Two long feet keep a 2.3 kg drone from tipping when it lands; this is one of them, and we build 6,000 a year. Measure everything from its middle.

A clamp with a 10 mm round bore holds the foot over the middle 34 mm. Two 2.9 mm pegs in the clamp point inward from both sides, along a line 17° from level, to centre the foot and stop it turning. Soft sleeves 88 mm long are stretched over it, centred 65 mm either side, and they alone touch the ground. Both ends get a push-in plug.

The worst landing puts 150 N on the outer end of one sleeve, 109 mm out. The foot must not stay bent. Every gram is taken from the payload.

The load case is a cantilever from the clamp's edge: 150 N × (109 − 17) mm = 13.8 N m. A tube 10 mm outside with a 0.6 mm wall has a section modulus of 39 mm³, so it sees about 350 MPa. That rules out 6061-T6, which yields near 276 MPa, and suits 7075-T6 with 503. A piece weighs 12 g.

Drawn tube needs only sawing and drilling, then tumbling to take off the burrs and anodising. The length is 240 mm, which leaves 11 mm beyond each sleeve.

One 3 mm hole runs right through the middle for both pegs. It lies 17° from level, so it cuts the walls near mid-height, where landing causes little bending stress, and it stays inside the clamp.

CAD program (OpenSCAD, mm):

```openscad
// Skid. It lies along z with one end at the origin, so its middle is at z = 120.

$fn = 96;

skid_d = 10;
skid_wall = 0.6;
skid_l = 240;
skid_peg_hole = 3;

eps = 0.01;

module ring(bore, outside, height) {
    difference() {
        cylinder(d = outside, h = height);
        translate([0, 0, -eps])
            cylinder(d = bore, h = height + 2 * eps);
    }
}

difference() {
    ring(skid_d - 2 * skid_wall, skid_d, skid_l);
    translate([0, 0, skid_l / 2])
        rotate([90, 0, 0])
            cylinder(d = skid_peg_hole, h = 2 * skid_d, center = true);
}
```
